- Wall of the front electronics bay on a tube-cleaning crawler. Datum: bay centre on the deck, x towards the nose, z up.
- Deck below and lid above (at z = 36.6) take M3 screws at x = ±38.5, y = ±83. Foam strips, 2.5 wide and 3 thick, seal both.
- Two 12 mm shafts leave at x = 51, y = ±60, z = 20, through 22 x 7 lip seals.
- Middle bay's wall at x = -84: 20 mm cable way at z = 18, M3 threads at y = ±17, z = 25, 3 mm foam round a 46 x 24 face.
- Nose side: M16 ports at y = 0 and ±24, z = 37; M12 camera at y = 0, z = 13; M8 gland at y = 21, z = 9. Their threaded bushes are 3 mm larger than the thread and 5 long. A lamp lead enters from above at x = 58, y = -12, through a 5 mm grommet.
- Beyond both end walls, neighbours leave 60 mm of width below z = 13 and 78 above.
- Bears no leg load. IP65, wet soot, 40 °C. Ten a year; printers take 250 mm.

Ten a year with this many openings suits a print, and ASA stands the wet and 40 °C. It is printed standing on its foot, so the roof of the lower gasket groove is only a short bridge.

The wall is 3.6 mm: 2.5 for the foam and a 1.1 mm rim outside it. Groove and rebate are 2 mm deep, so rim and screw pads stop the 3 mm foam at a third of squeeze. Ribs 12 mm wide back the screws, which go into heat-set inserts.

Each shaft seal sits in a 30 mm boss, bored 21.7 mm to grip its 22 mm rubber case. A neck 58 mm wide reaches the middle bay inside the 60 mm allowed.

The ports share a pod 16 mm deep. It is 58 mm wide low down and flares to 72 above z = 16, where there is more room. It is hollow behind the ports for wiring, and an 18 mm hood shades the camera.

The model, in build123d:

```python
"""Front frame."""

import math
from build123d import *

MID_WALL, END_WALL = 71, 206  # the bay walls that a pair of leg shafts passes through, from the middle of the crawler
PIVOT_Y, PIVOT_Z = 60, 20
PRINTED_CLEAR = 3.8  # for M3 between two large prints, which shrink unevenly
INSERTS = {3: 5, 4: 8}  # length of the heat-set inserts
SEAL_D, SEAL_OD, SEAL_W = 12, 22, 7
SEAL_GRIP = 0.3  # a printed seat is that much under a seal's rubber case
LEAD = 0.4  # lead-in chamfers
WALL = 3
FOAM_GAP = 2
FOAM_W = 2.5
LIP, LAND = 1.1, 6  # the rim outside a gasket and the pads round the screws stop the squeeze
FRAME_WALL, FRAME_TOP, SILL = LIP + FOAM_W, 36.6, FOAM_GAP + 2
END_BAY = (102, 85)
BAY_CORNER = 4
RIB_INSET, RIB_W, RIB_OUT, RIB_FOOT = 12.5, 12, 4, 1.5
BOSS_IN = 2  # the screws, from the outside of the side walls
SEAL_BOSS_D, SEAL_BOSS_T = 30, 9
NECK_HALF, DUCT_D, DUCT_Z = 29, 20, 18  # cable duct between the bays
DUCT_FACE, DUCT_FOAM_W = (46, 24), 3  # what its gasket runs round
DUCT_SCREWS, DUCT_SCREW_GRIP = [(side * 17, 25) for side in (-1, 1)], 30
POD_T, POD_HALF, POD_TOP = 16, 36, 49  # connector pod on the nose side
PORT_Y, PORT_Z, PORT_D = 24, 37, 16
PORT_BUSH_WALL, PORT_BUSH_L = 1.5, 5  # threaded brass bushes, bonded into the printed walls
CAMERA_Z = 13
CAMERA_D = 20
CAMERA_THREAD = 12
HOOD_R, HOOD_L = 13.5, 18
SMALL_PORT = (21, 9, 8)  # lidar cable: y, z, thread
LAMP_LEAD, GROMMET_D = (7, 12), 5  # where the head lamp's cable enters the top of the front pod
LAMP = (84, 15, 5)
SIDE_LAMP_Z = 17
UP = (Align.CENTER, Align.CENTER, Align.MIN)
DOWN = (Align.CENTER, Align.CENTER, Align.MAX)


def bay_screws(bay, middle=False):
    length, half = bay
    return [(x, side * (half - BOSS_IN)) for x in (RIB_INSET - length / 2, length / 2 - RIB_INSET, *[0] * middle) for side in (-1, 1)]


def turned(points):
    """A half section (r, z), ready to be revolved about z."""
    with BuildSketch(Plane.XZ) as section:
        with BuildLine():
            Polyline(*points, close=True)
        make_face()
    return section.sketch


def drawn(plane, points):
    with BuildSketch(plane) as outline:
        with BuildLine():
            Polyline(*points, close=True)
        make_face()
    return outline.sketch


def mirrored(points):
    """The right half of an outline, completed about its upright axis."""
    return [*points, *[(-x, y) for x, y in reversed(points) if x]]


def led_in(d, depth, through=False):
    """Cutter for a bore under z = 0, with a lead-in at its mouth, or at both."""
    r = d / 2
    end = [(r, LEAD - depth), (r + LEAD, -depth)] if through else [(r, -depth)]
    with BuildPart() as bore:
        revolve(turned([(0, 0), (r + LEAD, 0), (r, -LEAD), *end, (0, -depth)]), Axis.Z)
    return bore.part


def port(d, depth):
    """Cutter under z = 0 for a threaded bush, with room for its adhesive, and the way on through the wall."""
    with BuildPart() as way:
        add(led_in(d + 2 * PORT_BUSH_WALL + 0.2, PORT_BUSH_L))
        Cylinder(d / 2 + 0.6, depth, align=DOWN)
    return way.part


def bevelled_box(length, half, corner):
    x = length / 2
    return mirrored([(x - corner, -half), (x, corner - half), (x, half - corner), (x - corner, half)])


def bay_plan(bay, inset, middle):
    """What lies inside a line that far from the outside of a bay's wall; the line passes inboard of each screw."""
    length, half = bay
    grown = inset - LIP
    with BuildSketch() as plan:
        Polygon(*bevelled_box(length - 2 * inset, half - inset, BAY_CORNER - (2 - math.sqrt(2)) * inset), align=None)
        with Locations(*[(x, y + math.copysign(LAND / 2, y)) for x, y in bay_screws(bay, middle)]):
            RectangleRounded(LAND + 2 * grown, 2 * (LAND + grown), 1.5 + grown, mode=Mode.SUBTRACT)
    return plan.sketch


def bay_gasket_outline(bay, middle=False):
    with BuildSketch() as outline:
        add(bay_plan(bay, LIP, middle))
        add(bay_plan(bay, FRAME_WALL, middle), mode=Mode.SUBTRACT)
    return outline.sketch


def duct_gasket_outline():
    with BuildSketch() as outline:
        for grown, mode in ((DUCT_FOAM_W, Mode.ADD), (0, Mode.SUBTRACT)):
            RectangleRounded(DUCT_FACE[0] + 2 * grown, DUCT_FACE[1] + 2 * grown, 3 + grown, mode=mode)
    return outline.sketch


def bay_frame(bay, ends, middle=False):
    """Ribbed wall of a bay, with a gasket's groove below, its rebate above, inserts beside both, and a pair of seal seats at each of the given ends."""
    length, half = bay
    with BuildPart() as frame:
        for wall, height in ((FRAME_WALL, FRAME_TOP), (FRAME_WALL + LIP, SILL)):
            with BuildSketch():
                Polygon(*bevelled_box(length, half, BAY_CORNER), align=None)
                add(bay_plan(bay, wall, middle), mode=Mode.SUBTRACT)
            extrude(amount=height)
        for x, y in bay_screws(bay, middle):
            side = math.copysign(1, y)
            low = 0 if x else SIDE_LAMP_Z + LAMP[1] / 2 + 1
            rib = [(half - 1, low), (half + RIB_FOOT, low), (half + RIB_OUT, FRAME_TOP), (half - 1, FRAME_TOP)]
            extrude(drawn(Plane.YZ.offset(x), [(side * u, z) for u, z in rib]), amount=RIB_W / 2, both=True)
        for way in ends:
            with Locations(*[Location((way * length / 2, side * PIVOT_Y, PIVOT_Z), (0, way * 90, 0)) for side in (-1, 1)]):
                Cylinder(SEAL_BOSS_D / 2, SEAL_BOSS_T, align=DOWN)
                Hole(SEAL_D / 2 + 2, SEAL_BOSS_T)
                add(led_in(SEAL_OD - SEAL_GRIP, SEAL_W + 0.3), mode=Mode.SUBTRACT)
        extrude(bay_gasket_outline(bay, middle), amount=FOAM_GAP, dir=(0, 0, 1), mode=Mode.SUBTRACT)
        extrude(Pos(0, 0, FRAME_TOP) * bay_plan(bay, LIP, middle), amount=FOAM_GAP, dir=(0, 0, -1), mode=Mode.SUBTRACT)
        with Locations(*[(x, y, FRAME_TOP) for x, y in bay_screws(bay, middle)], *[Location((x, y, 0), (180, 0, 0)) for x, y in bay_screws(bay)]):
            Hole(2, FOAM_GAP + INSERTS[3] + 2)
    return frame.part


def pod_ports(lidar_side):
    """y, z and thread of each port."""
    return [*[(y, PORT_Z, PORT_D) for y in (-PORT_Y, 0, PORT_Y)], (0, CAMERA_Z, CAMERA_THREAD), (lidar_side * SMALL_PORT[0], *SMALL_PORT[1:])]


lidar_side = 1

x = END_BAY[0] / 2
neck = END_WALL - END_BAY[0] - MID_WALL
flare = POD_HALF - NECK_HALF
with BuildPart() as frame:
    add(bay_frame(END_BAY, (1,)))
    with Locations((-x, 0, 0)):
        Box(neck, 2 * NECK_HALF, FRAME_TOP, align=(Align.MAX, Align.CENTER, Align.MIN))
    with Locations(Location((-x - neck, 0, DUCT_Z), (0, -90, 0))):
        Hole(DUCT_D / 2, neck + FRAME_WALL)
    extrude(Plane.YZ.offset(-x - neck) * Pos(0, DUCT_Z) * duct_gasket_outline(), amount=FOAM_GAP, dir=(1, 0, 0), mode=Mode.SUBTRACT)
    with Locations(*[Location((FRAME_WALL - x, y, z), (0, 90, 0)) for y, z in DUCT_SCREWS]):
        CounterBoreHole(PRINTED_CLEAR / 2, 3.3, neck + FRAME_WALL - DUCT_SCREW_GRIP, neck + FRAME_WALL)
    pod = [(NECK_HALF, 0), (NECK_HALF, 16), (POD_HALF, 16 + flare), (POD_HALF, POD_TOP - WALL), (POD_HALF - WALL, POD_TOP)]
    extrude(drawn(Plane.YZ.offset(x), mirrored(pod)), amount=POD_T, dir=(1, 0, 0))
    with Locations((x, 0, FRAME_TOP)):  # room for the lid
        Box(1, 2 * POD_HALF, POD_TOP, align=UP, mode=Mode.SUBTRACT)
    with BuildSketch(Plane.YZ.offset(x + POD_T)):
        for r, mode in ((HOOD_R, Mode.ADD), (CAMERA_D / 2 + 1, Mode.SUBTRACT)):
            with Locations((0, CAMERA_Z - HOOD_R)):
                SlotCenterToCenter(2 * HOOD_R, 2 * r, rotation=90, mode=mode)
        Rectangle(POD_HALF, POD_TOP, align=(Align.CENTER, Align.MAX), mode=Mode.SUBTRACT)
    extrude(amount=HOOD_L)
    room = [(NECK_HALF - WALL, SILL), (NECK_HALF - WALL, 18), (POD_HALF - WALL, 18 + flare)]  # wiring room behind the ports
    extrude(drawn(Plane.YZ.offset(x - FRAME_WALL), mirrored([*room, (POD_HALF - WALL, FRAME_TOP - SILL)])), amount=FRAME_WALL + WALL, dir=(1, 0, 0), mode=Mode.SUBTRACT)
    extrude(drawn(Plane.YZ.offset(x + WALL), mirrored([*room, (POD_HALF - WALL, POD_TOP - 4)])), amount=POD_T - 3 * WALL, dir=(1, 0, 0), mode=Mode.SUBTRACT)
    for y, z, d in pod_ports(lidar_side):
        with Locations(Location((x + POD_T, y, z), (0, 90, 0))):
            add(port(d, 2 * WALL), mode=Mode.SUBTRACT)
    if lidar_side > 0:
        with Locations((x + LAMP_LEAD[0], -LAMP_LEAD[1], POD_TOP)):
            Hole(GROMMET_D / 2, 5)

result = frame.part
```
